- Function: front wall of a hydraulic cylinder, and guide for the hollow steel rod that comes out of it.
- Datum: a shoulder in the housing, where the 130 mm cylinder widens to 135 mm.
- Rod: 74.96 mm, slides 5 mm at each tool change, doesn't turn.
- Held from the front by a flat steel face, 26 mm from the datum, 135 mm outside and 80 mm inside.
- Oil at 45 bar behind it; none may pass along the rod or the housing.
- At the end of its stroke the piston pushes on it with 40 kN.
- Seals available: O-rings of 3 mm cord.
- One per machine, 300 a year.

Oil presses on the ring up to its outer seal: 9,896 mm² x 4.5 MPa = 44.5 kN, more than the piston's push. The steel face in front backs it almost down to the rod, so it is squeezed at 5 N/mm² and hardly bent. Strength doesn't choose the material; sliding does. Grey iron runs well on a steel rod wetted by oil, so no bush is needed.

The full 26 mm between shoulder and steel face serves as guide. The bore is 75 mm, the outside 134.98 mm. Each has one groove, 4 mm wide and 2.5 mm deep, for an O-ring. The outside's lies 9 mm from the shoulder, the bore's 18 mm.

It is turned from continuous-cast tube. Bore and outside come from one chucking, because an eccentric ring would push the rod off the cylinder's axis. Small chamfers ease it in.

The part in build123d (millimetres):

```python
"""Cylinder ring. Closes the cylinder's front and guides the hollow rod. The housing's shoulder lies at z = 132, the steel face at z = 158"""

from build123d import *

RING_D = 135
RING_Z = (132, 158)
QUILL_D = 75
CUT = Mode.SUBTRACT


def outline(points, radius=0):
    """A polygon; a third number after a corner is its own radius."""
    with BuildSketch() as shape:
        Polygon(*[p[:2] for p in points], align=None)
        for p in points:
            if r := p[2] if len(p) > 2 else radius:
                fillet(shape.vertices().sort_by_distance((*p[:2], 0))[0], r)
    return shape.sketch


def turned(points):
    """A profile of radius and z, revolved about z."""
    with BuildPart() as body:
        with BuildSketch(Plane.XZ):
            add(outline(points))
        revolve(axis=Axis.Z)
    return body.part


def groove(inner, outer, z0, z1):
    add(turned([(inner / 2, z0), (outer / 2, z0), (outer / 2, z1), (inner / 2, z1)]), mode=CUT)


def rim(d, z0, z1, start=0, end=0):
    """Radius and z of one step of a profile, with its chamfers; in a bore these are negative."""
    r = d / 2
    return [*[(r - start, z0)] * bool(start), (r, z0 + abs(start)), (r, z1 - abs(end)), *[(r - end, z1)] * bool(end)]


def lathe_work(outside, inside=None, grooves=()):
    """Revolves what lies between two profiles that rise along z, and cuts the grooves."""
    add(turned(outside + (inside or [(0, outside[0][1]), (0, outside[-1][1])])[::-1]))
    for size in grooves:
        groove(*size)


QUILL_SEALS_Z = (84, RING_Z[1] - 8)
RING_SEAL_Z = RING_Z[0] + 9
GLAND_DEPTH = 2.5
GLAND_WIDTH = 4


def gland(d, z, way):
    """An O-ring's groove in a bore (way 1) or on a shaft (way -1) of diameter d."""
    return (*sorted((d - way / 2, d + way * 2 * GLAND_DEPTH)), z - GLAND_WIDTH / 2, z + GLAND_WIDTH / 2)


RING_OUTSIDE, RING_INSIDE = rim(RING_D - 0.02, *RING_Z, 0.5, 0.5), rim(QUILL_D, *RING_Z, -0.5, -0.5)
RING_GROOVES = [gland(RING_D, RING_SEAL_Z, -1), gland(QUILL_D, QUILL_SEALS_Z[1], 1)]

with BuildPart() as ring:
    lathe_work(RING_OUTSIDE, RING_INSIDE, RING_GROOVES)

result = ring.part
```
